- Guards one side of a drone's two stacked circuit boards against knocks and grass. The same part must fit either side.
- Datum: the stack's centre line, at the top of the rubber grommets.
- M3 screws stand on a 30.5 mm square and end 3.6 mm above the datum. Their nuts are 2.4 mm high.
- Each board's side is notched back to 16.4 mm from the centre, over 12.2 mm either way. The boards lie 2.3 to 3.9 and 8.5 to 10.1 mm below the datum.
- The deck lies 13.9 mm below; its edge is 18 mm from the centre.
- A USB-C plug, 12.35 x 6.5 mm, must pass with its middle 5.55 mm below the datum.
- 2,000 a year.

The stack's own screws can hold the guard, so it needs no fixings of its own. A strip lies under the two nuts of one side, with a wall hanging from it. It is moulded in polycarbonate, which takes knocks.

The strip is 1.2 mm thick, exactly what the screw leaves: 3.6 − 2.4. A low rib between the nuts stiffens it.

The wall is 1.4 mm thick at the top and tapers slightly downward to leave the mould. It hangs in the boards' notches, 0.3 mm from the upper board's edge and, with the taper, 0.4 mm from the lower one's, so a knock makes it lean on them instead of bending further. It is 23.2 mm long, 0.6 mm short of the notch at each end, and stops 0.6 mm above the deck.

The window is 12.8 x 6.8 mm and sits midway along the wall. Turned half round, the part therefore fits the other side, and one mould makes both.

The part in CadQuery (millimetres):

```python
"""Stack shield."""

import math
import cadquery as cq

HEAD_H = 1.65  # the craft stands on the heads of its M3 button screws
PLATE_T = 2.5
ARM_T = 6
ARM_Z = HEAD_H + PLATE_T
DECK_Z = ARM_Z + ARM_T
FLOOR_Z = DECK_Z + PLATE_T
M3_HOLE = 3.2
STACK_PITCH = 30.5
BOARD_T = 1.6
BOARD_NOTCH = 12.2
STACK_HALF = 18  # the deck beside the stack
GROMMET_FLANGE = 2.3
THIN_NUT_H = 1.5
GROMMET_H = BOARD_T + 2 * GROMMET_FLANGE
ESC_Z = FLOOR_Z + THIN_NUT_H + GROMMET_FLANGE
FC_Z = ESC_Z + GROMMET_H
SHIELD_Z, SHIELD_T, SHIELD_DROP = FC_Z + BOARD_T + GROMMET_FLANGE, 1.2, 13.3
USB_WINDOW, USB_Z = (12.8, 6.8), FC_Z - 1.65  # passes a USB-C plug's 12.35 x 6.5 grip
SHIELD_RIB = (1.4, 0.4)
DRAFT = 1


def lean(height, angle=DRAFT):
    """How far a drafted wall leans in over that height."""
    return height * math.tan(math.radians(angle))


SHIELD_HALF, SHIELD_OUT, SHIELD_WALL = BOARD_NOTCH - 0.6, STACK_HALF + 0.1, 1.4


def shield_window(reach=0.5):
    return (
        cq.Workplane("YZ", origin=(SHIELD_OUT - SHIELD_WALL - 0.3, 0, USB_Z - SHIELD_Z))
        .rect(*USB_WINDOW)
        .extrude(SHIELD_WALL + 0.3 + reach)
        .edges("|X")
        .fillet(2)
    )


def shield_body():
    """The wall hangs from a strip that lies under the two stack nuts of its side; knocked, it leans on the boards' edges."""
    d = lean(SHIELD_DROP) * 0.55
    strip = (
        cq.Workplane("XY", origin=(STACK_PITCH / 2, 0, 0))
        .slot2D(2 * SHIELD_OUT, 2 * SHIELD_OUT - STACK_PITCH, 90)
        .pushPoints([(0, s * STACK_PITCH / 2) for s in (1, -1)])
        .circle(M3_HOLE / 2)
        .extrude(SHIELD_T)
    )
    rib = (  # a rib from nut to nut
        cq.Workplane("XY", origin=(STACK_PITCH / 2, 0, SHIELD_T))
        .slot2D(2 * SHIELD_HALF, SHIELD_RIB[0], 90)
        .extrude(SHIELD_RIB[1])
    )
    wall = (
        cq.Workplane("XY", origin=(SHIELD_OUT - SHIELD_WALL / 2, 0, 0))
        .rect(SHIELD_WALL, 2 * SHIELD_HALF)
        .workplane(offset=-SHIELD_DROP)
        .rect(SHIELD_WALL - 2 * d, 2 * (SHIELD_HALF - d))
        .loft()
    )
    return strip.union(rib).union(wall)


result = shield_body().cut(shield_window())
```
